Needed: 300,000 a year of the pivot that ties a swivelling caster to the underside of a 4 kg floor robot.

Datum: the chassis face that the caster turns against.
- Above it, the chassis has a moulded bore, 11.15 mm long, open at its top. It is 4.05 mm across there and widens to 4.3 near the datum. A circuit board lies 16 mm above the bore's end.
- Below it, a washer and the caster's cup fill the first 9.7 mm. The cup's bore is 4.08 mm at its top and widens to 4.3 at its lower end. It ends in a recess 7.3 mm across and 1.15 deep.
- A 25 mm roller turns under the recess, its axis 24.3 mm below the datum and 7.5 mm to one side.
- The cup must turn freely and stay on when the robot is lifted.
- Driving at a sill pushes the roller level with 37 N.
- Damp floors. The caster must be replaceable.

Floor load passes through the washer, so this pin only keeps the cup on and resists bending. The sill gives 37 N × 24.3 mm = 900 N mm at the chassis face, and the robot's whole 40 N, 7.5 mm to one side, would add 300. On a 4 mm shank that is 32 × 1,200/(π × 4³) = 191 MPa, which suits a cold-headed low-carbon steel. Zinc plating protects it from damp.

A plain headed pin at this volume is a heading job. The head is 7 across and 1.4 high. It sits in the cup's recess and stays about 1.2 clear of the roller. Its underside is 0.15 below the cup, so the cup turns freely.

The shank is 24 long and stands 3 out of the chassis bore. A groove rolled there, 3.2 across and 0.65 wide, takes a standard E-clip that comes off for service. The clip carries no floor load, and the groove lies beyond the bore, where nothing bends the pin, so the thinner section doesn't matter.

The model, in FreeCAD:

```python
"""Caster stem. z = 0 is under its head, 9.85 below the chassis face, and +z points to the floor.
STEM_HEAD_Z, STEM_END and CASTER_BOSS_Z (the upper end of the chassis bore) count down from the robot's top; the chassis face is at 67.15."""

import math
import FreeCAD as App
import Part
from FreeCAD import Vector

STEM_D, STEM_HEAD_Z, STEM_END, CASTER_BOSS_Z = 4, 77, 53, 56

r, length, groove = STEM_D / 2, STEM_HEAD_Z - STEM_END, STEM_HEAD_Z - CASTER_BOSS_Z + 0.15

head_r, head_top, rounding = 3.5, 1.4, 0.3
top_end = Vector(head_r - rounding, 0, head_top)
side_start = Vector(head_r, 0, head_top - rounding)
arc_middle = Vector(
    head_r - rounding + rounding * math.cos(math.pi / 4),
    0,
    head_top - rounding + rounding * math.sin(math.pi / 4),
)

corner = Part.Arc(top_end, arc_middle, side_start).toShape()
outline = Part.makePolygon([
    side_start,
    Vector(head_r, 0, 0),
    Vector(r, 0, 0),
    Vector(r, 0, -groove),
    Vector(1.6, 0, -groove),
    Vector(1.6, 0, -groove - 0.65),
    Vector(r, 0, -groove - 0.65),
    Vector(r, 0, 0.4 - length),
    Vector(r - 0.4, 0, -length),
    Vector(0, 0, -length),
    Vector(0, 0, head_top),
    top_end,
])
profile = Part.Face(Part.Wire([corner] + outline.Edges))
stem = profile.revolve(Vector(0, 0, 0), Vector(0, 0, 1), 360)

result = stem
Part.show(result)
```
